The crown is the top of a tripod under a balanced camera crane. It joins three folding legs to the column above. 60 a year.

Heights are measured down from its top face, radii from its centre.
- Column base: 120 mm across, standing on the top face. It has a centring boss 29.9 mm in diameter and 3.5 mm long, and a 6.2 mm hole at radius 40, in line with one leg, to stop it turning.
- Centre post: 25 mm in diameter, its end 16 mm down. An M12 stud runs from it up into the column.
- Legs: three at 120°, pivots at radius 70 and 42.6 mm down, on M8 bolts. Each eye is 19.6 mm thick with a 14 mm end radius. The legs stand 26.5° from upright and fold in to vertical.
- Load: 750 N down, with 120 N·m from any side.
- Dry use, rigged daily.

The moment sets the leg load. Three pivots at radius 70 resist it over 105 mm, so one leg takes 250 + 120/0.105 = 1,390 N upright, or 1,560 N along its slope.

I mill the crown from one 6061 block; 60 a year would hardly repay a casting pattern. A 20 mm plate carries three forked arms, 44 mm wide with a 20 mm gap. That leaves 0.2 mm beside each eye and two 12 mm lugs. The pressure on the M8 bolt is 1,560/(2 × 12 × 8) = 8 MPa. The lugs reach 58 mm down, which leaves 11 mm below the bolt hole, and the eye clears the plate by 8.6 mm.

A 30 mm recess, 4 mm deep, centres the column, and a 6 mm dowel hole stops it turning. A 25.5 mm pocket underneath takes the post. The arms meet the round plate in 10 mm radii, which suit a stout cutter. Black anodising protects it.

The model, in CadQuery:

```python
"""Crown."""

import math
import cadquery as cq

CLEAR = {3: 3.4, 4: 4.5, 5: 5.5, 6: 6.6, 8: 9, 10: 11, 12: 13}
LEAD = 0.5  # lead-in chamfer
LEG_ANGLE, LEG_LENGTH, LEG_TOP_R, FOOT_Z = 26.5, 900, 70, 368
LEG_TOP_Z = FOOT_Z + LEG_LENGTH * math.cos(math.radians(LEG_ANGLE))
CLEVIS_GAP, CLEVIS_W = 20, 44
POST_D = 25
CROWN_TOP, CROWN_T, CROWN_H, CROWN_D, CROWN_ARM, CROWN_LUG_IN = 1216, 20, 58, 124, 90, 50
PILOT_D, PILOT_H = 30, 4
CROWN_DOWEL_R = 40
CROWN_DOWEL_TURN = 120


def around(count, body):
    return [body.rotate((0, 0, 0), (0, 0, 1), 360 / count * k) for k in range(count)]


def make_crown():
    # Top plate with three arms
    crown = cq.Workplane("XY").circle(CROWN_D / 2).extrude(-CROWN_T)
    arm = cq.Workplane("XY").center(CROWN_ARM / 2, 0).rect(CROWN_ARM, CLEVIS_W).extrude(-CROWN_T)
    for body in around(3, arm):
        crown = crown.union(body)
    crown = (
        crown.edges("|Z")
        .filter(lambda e: math.hypot(e.Center().x, e.Center().y) < CROWN_ARM - 1)
        .fillet(10)
    )

    # Clevis lugs
    cheek_y = (CLEVIS_W + CLEVIS_GAP) / 4
    lug = (
        cq.Workplane("XY")
        .center((CROWN_LUG_IN + CROWN_ARM) / 2, 0)
        .pushPoints([(0, -cheek_y), (0, cheek_y)])
        .rect(CROWN_ARM - CROWN_LUG_IN, (CLEVIS_W - CLEVIS_GAP) / 2)
        .extrude(-CROWN_H)
    )
    for body in around(3, lug):
        crown = crown.union(body)

    # Pilot bore, screw hole and post seat
    crown = crown.faces(">Z").workplane(origin=(0, 0, 0)).cboreHole(CLEAR[12], PILOT_D, PILOT_H)
    crown = crown.faces(">Z").edges(cq.selectors.NearestToPointSelector((0, 0, 0))).chamfer(LEAD)
    seat = cq.Workplane("XY", origin=(0, 0, -CROWN_T)).circle((POST_D + 0.5) / 2).extrude(PILOT_H)
    crown = crown.cut(seat)

    # Dowel hole
    turn = math.radians(CROWN_DOWEL_TURN)
    dowel = (
        cq.Workplane("XY")
        .center(CROWN_DOWEL_R * math.cos(turn), CROWN_DOWEL_R * math.sin(turn))
        .circle(6 / 2)
        .extrude(-CROWN_T)
    )
    crown = crown.cut(dowel)

    # Leg pivot holes
    pivot = (
        cq.Workplane("XZ", origin=(LEG_TOP_R, CLEVIS_W / 2, LEG_TOP_Z - CROWN_TOP))
        .circle(8.2 / 2)
        .extrude(CLEVIS_W)
    )
    for body in around(3, pivot):
        crown = crown.cut(body)
    return crown


result = make_crown()
```
